A sewer crawler's hull is open underneath. This piece closes it and carries two electrical units. Sizes in mm from the middle of the hull's flat underside at the middle axle: x across, y to the tail.

1. Opening: x ±27, y −92 to 137, corner radius 8.5.
2. Hull threads, M3: x ±32.5 at y −70.5, −20.5, 29.5, 79.5 and 129.5; x ±20 at y −98.5 and 143.
3. The hull ends at x ±36. Side plates lie beyond it, nominally flush; the piece must not rest on them.
4. Supply converter, 44 x 30, centred at y −74.5, M3 holes at x ±17.5. It needs cooling through its base.
5. Circuit board, 48 x 124, M3 holes at x ±20, y 64 and −28, with at least 3 of air beneath.
6. Inside pressure 1 bar; sewage outside.
7. Level ground is 14 below the hull; keep 8 of that free.
8. Ten a year.

The piece must stay flat under pressure, yet may take only 6 mm of the ground clearance. I mill it from 10 mm 6061-T6 plate, down to 5 mm with the pad and posts left standing, and anodise it black. Over the 65 mm between the rows of screws, 1 bar gives at most 0.75 × 0.1 × 65² / 5² = 13 MPa and a sag of 0.156 × 0.1 × 65⁴ / (69 000 × 5³) = 0.03 mm in the middle, so the seal's face hardly moves. The total push of 1.3 kN is shared by 14 countersunk M3 screws, about 94 N each, with nothing standing out below.

The O-ring's groove follows the opening 1.6 mm outside it, within the row of screws. Beyond x 35.7 the face steps back 0.8 mm, so the plate seats on the hull and never on the side plates.

The converter stands on a solid pad that takes its heat into the plate. The board has four round posts. All are 4 mm high, which gives the air gap and lets the M3 threads stay blind, so no screw makes a leak.

CAD program (build123d, mm):

```python
"""Belly cover."""

import math
from build123d import *

SIDES = (1, -1)
UP = (0, 0, 1)
DOWN = (0, 0, -1)
CUT = Mode.SUBTRACT
PITCH = {2: 0.4, 2.5: 0.45, 3: 0.5, 4: 0.7, 5: 0.8, 6: 1.0, 8: 1.25}
CLEAR = {2: 2.4, 2.5: 2.9, 3: 3.4, 4: 4.5, 5: 5.5}
SUNK_HEAD = 2.24  # ISO 10642 head, in thread diameters
GROOVE_W = 2
GROOVE_DEEP = 1.15
SEAL_OUT = 1.6  # from a mouth to the middle of its O-ring
HULL_X = 36
HULL_NOSE = -133
HULL_TAIL = 147
CRADLE_BACK = -103
BAY_X = 27
BAY_FRONT = -92
BAY_REAR = 137
BAY_R = 8.5
COVER_T = 5
RIM_X = 32.5  # the two long rows of screws
REBATE_X, REBATE_DEEP = HULL_X - 0.3, 0.8  # the belly cover clears the side plates' edges
STRIP_ROW = (-70.5, -20.5, 29.5)
BELLY_T, BELLY_X, BELLY_PAD = 5, 37, 4
BELLY_SCREWS = [(s * RIM_X, y) for s in SIDES for y in (*STRIP_ROW, 79.5, 129.5)] + [(s * 20, y) for s in SIDES for y in (-98.5, 143)]
DRIVE_BOARD_Y = 6
DRIVE_HOLES = [(x, y) for x in (20, -20) for y in (58, -34)]
CONVERTER, CONVERTER_Y, CONVERTER_HOLE_X = (44, 30, 11), -74.5, 17.5


def on(point, way):
    """The place at a point whose z looks along way."""
    return Plane(point, z_dir=way).location


def belt_line(circles, grow=0.0):
    """The closed line, anticlockwise, that is tangent to circles (u, v, radius); a negative radius is a hollow."""
    circles = [(Vector(u, v), r + grow) for u, v, r in circles]
    runs = []
    for (a, ra), (b, rb) in zip(circles, circles[1:] + circles[:1]):
        turn = math.atan2((b - a).Y, (b - a).X) + math.asin((ra - rb) / (b - a).length)
        out = Vector(math.sin(turn), -math.cos(turn))
        runs.append((a + out * ra, b + out * rb, Vector(-out.Y, out.X)))
    edges = []
    for (start, end, way), (following, _, _) in zip(runs, runs[1:] + runs[:1]):
        edges.append(Edge.make_line(start, end))
        if (following - end).length > 1e-6:
            edges.append(Edge.make_tangent_arc(end, way, following))
    return Wire(edges)


def belt(circles, grow=0.0):
    return Face(belt_line(circles, grow))


def corners(u0, u1, v0, v1, r):
    """The four corner circles of a rounded rectangle."""
    return [(u0 + r, v0 + r, r), (u1 - r, v0 + r, r), (u1 - r, v1 - r, r), (u0 + r, v1 - r, r)]


def outline(*points):
    """A polygon through (u, v) or, with a rounded corner, (u, v, radius)."""
    face = Face(Wire.make_polygon([p[:2] for p in points]))
    for u, v, r in (p for p in points if len(p) == 3):
        face = face.fillet_2d(r, [face.vertices().sort_by_distance((u, v, 0))[0]])
    return face


def box(u0, u1, v0, v1):
    return outline((u0, v0), (u1, v0), (u1, v1), (u0, v1))


def disc(d, u=0.0, v=0.0):
    return Face(Wire.make_circle(d / 2, Plane((u, v, 0))))


PLAN = Plane.XY


def slab(plane, sketch, start, end, mode=Mode.ADD):
    """Extrudes a sketch between two distances from its plane."""
    extrude(plane.offset(start) * sketch, amount=end - start, dir=plane.z_dir, mode=mode)


def drilled(points, way, d, depth):
    """Holes from points on a face that looks along way."""
    with Locations(*[on(p, way) for p in points]):
        Cylinder(d / 2, depth, align=(Align.CENTER, Align.CENTER, Align.MAX), mode=CUT)


def tapped(points, way, d, depth):
    """Blind threads, drilled on for the tap's lead."""
    drilled(points, way, d, depth)
    drilled(points, way, d - PITCH[d], depth + 2.5 * PITCH[d])


def countersunk(points, way, d, depth):
    drilled(points, way, CLEAR[d], depth)
    with Locations(*[on(p, way) for p in points]):
        Cone(d / 2, SUNK_HEAD * d / 2, (SUNK_HEAD - 1) * d / 2, align=(Align.CENTER, Align.CENTER, Align.MAX), mode=CUT)


def seal_groove(circles, face, way, grow=0.0):
    """An O-ring's groove along a belt line, in the face at z that looks up (1) or down (-1)."""
    slab(PLAN, belt(circles, grow + GROOVE_W / 2) - belt(circles, grow - GROOVE_W / 2), face, face - way * GROOVE_DEEP, CUT)


def rebates(face, way):
    """Steps a lid's face at z back where it laps over the side plates."""
    for s in SIDES:
        slab(PLAN, box(*sorted((s * REBATE_X, s * (HULL_X + COVER_T))), HULL_NOSE, HULL_TAIL), face, face - way * REBATE_DEEP, CUT)


def at_z(spots, z):
    return [(u, v, z) for u, v, *_ in spots]


BAY = corners(-BAY_X, BAY_X, BAY_FRONT, BAY_REAR, BAY_R)

with BuildPart() as belly:
    slab(PLAN, belt(corners(-BELLY_X, BELLY_X, CRADLE_BACK, HULL_TAIL, 5)), -BELLY_T, 0)
    # Pads for the converter and the drive board
    slab(PLAN, belt(corners(-CONVERTER[0] / 2, CONVERTER[0] / 2, CONVERTER_Y - CONVERTER[1] / 2, CONVERTER_Y + CONVERTER[1] / 2, 3)), 0, BELLY_PAD)
    posts = [(x, DRIVE_BOARD_Y + y) for x, y in DRIVE_HOLES]
    for post in posts:
        slab(PLAN, disc(7, *post), 0, BELLY_PAD)
    tapped(at_z(posts + [(s * CONVERTER_HOLE_X, CONVERTER_Y) for s in SIDES], BELLY_PAD), UP, 3, 6.3)
    rebates(0, 1)
    seal_groove(BAY, 0, 1, SEAL_OUT)
    countersunk(at_z(BELLY_SCREWS, -BELLY_T), DOWN, 3, BELLY_T)

result = belly.part
```
